- The front frame of a sealed inverter case. Two covers close on it, and the lower one must come off without breaking the upper one's seal.
- Datum: x from the middle, heights from the covers' lower edge, in mm.
- It is fixed for good in the case's wall, which is 2 mm aluminium, 413 x 649 inside with corners R18, centred at height 329.
- Each cover has a foam ring 6 wide. Outer edges: x ±189.5, heights 210.5 to 637.5 and 21.5 to 177.5.
- M4 cover screws, upper: x 0 and ±150.5 at heights 204 and 643.5; x ±195.5 at 269.5, 445 and 585.5.
- Lower: (±195.5,184), (±69,184), (±69,15.5), (±192.5,18.5).
- The board carrier must pass in from the front: 362 wide, heights 220 to 630.2. So must the terminal deck: 364 wide, 53.8 to 170.2.
- IP65, outdoors under eaves. 60,000 a year; our dies reach about a metre.

Each cover needs a closed sealing face of its own, so this is a plate with two openings and a bar 46 high between them. With one large opening, both foam rings would end at the seam between the covers.

The openings are 366 x 414 and 366 x 143, with corners R8. That lets the terminal deck through with 1 mm a side and the board carrier with 0.8 at its top. It also leaves a land of 0.5 inside each foam ring.

The twenty screw holes lie outside the foam, at least 2.8 from its edge. Water can reach them, so they are 6.3 mm holes for pressed-in nuts with closed ends. An open nut would lead straight into the case.

The outline is 413 x 649 with corners R18, to fit the wall. It is 5052 aluminium, 2 mm thick like the wall it is welded to. At 649 long it fits our presses, and 60,000 a year pay for a die that pierces and blanks it in one stroke.

The model, in CadQuery:

```python
"""Case flange. The origin is the middle of its rear face, at height 329; y points up and z to the front."""

import cadquery as cq


class Zone:
    """A rectangle seen from the front: x from the middle, heights from the wiring cover's lower edge."""

    def __init__(self, left, right, low, high):
        self.left = left
        self.right = right
        self.low = low
        self.high = high

    @property
    def size(self):
        return self.right - self.left, self.high - self.low

    @property
    def middle(self):
        return (self.left + self.right) / 2, (self.low + self.high) / 2

    def grown(self, by):
        return Zone(self.left - by, self.right + by, self.low - by, self.high + by)

    def local(self, spots):
        """The spots as measured from this zone's middle."""
        return [(spot[0] - self.middle[0], spot[1] - self.middle[1]) for spot in spots]


def grid(xs, heights):
    return [(x, h) for h in heights for x in xs]


def row(middle, pitch, count):
    return [middle + pitch * (k - (count - 1) / 2) for k in range(count)]


def pair(half):
    return -half, half


WIDTH = 422
HEIGHT = 658
BLIND_NUT_HOLE = 6.3
COVER_T = 1.5
FACE = Zone(*pair(WIDTH / 2), 0, HEIGHT)
SCREW_SIDE_X, SCREW_INNER_X, SCREW_BAY_H = 195.5, 69, 184
UPPER_SCREWS = grid(row(0, 150.5, 3), (204, 643.5)) + grid(pair(SCREW_SIDE_X), (269.5, 445, 585.5))
WIRING_SCREWS = (grid(pair(SCREW_SIDE_X), [SCREW_BAY_H]) + grid(pair(SCREW_INNER_X), (SCREW_BAY_H, 15.5))
                 + grid(pair(192.5), [18.5]))
CASE_T, CASE_R, SKIRT_PLAY = 2, 20, 1
CASE = FACE.grown(-COVER_T - SKIRT_PLAY)
UPPER_MOUTH, WIRING_MOUTH, MOUTH_R = Zone(-183, 183, 217, 631), Zone(-183, 183, 28, 171), 8

flange = (
    cq.Workplane("XY")
    .rect(*CASE.grown(-CASE_T).size)
    .extrude(CASE_T)
    .edges("|Z")
    .fillet(CASE_R - CASE_T)
)

for mouth in (UPPER_MOUTH, WIRING_MOUTH):
    opening = (
        cq.Workplane("XY")
        .pushPoints(CASE.local([mouth.middle]))
        .rect(*mouth.size)
        .extrude(CASE_T)
        .edges("|Z")
        .fillet(MOUTH_R)
    )
    flange = flange.cut(opening)

screw_holes = (
    cq.Workplane("XY")
    .pushPoints(CASE.local(UPPER_SCREWS + WIRING_SCREWS))
    .circle(BLIND_NUT_HOLE / 2)
    .extrude(CASE_T)
)

result = flange.cut(screw_holes)
```
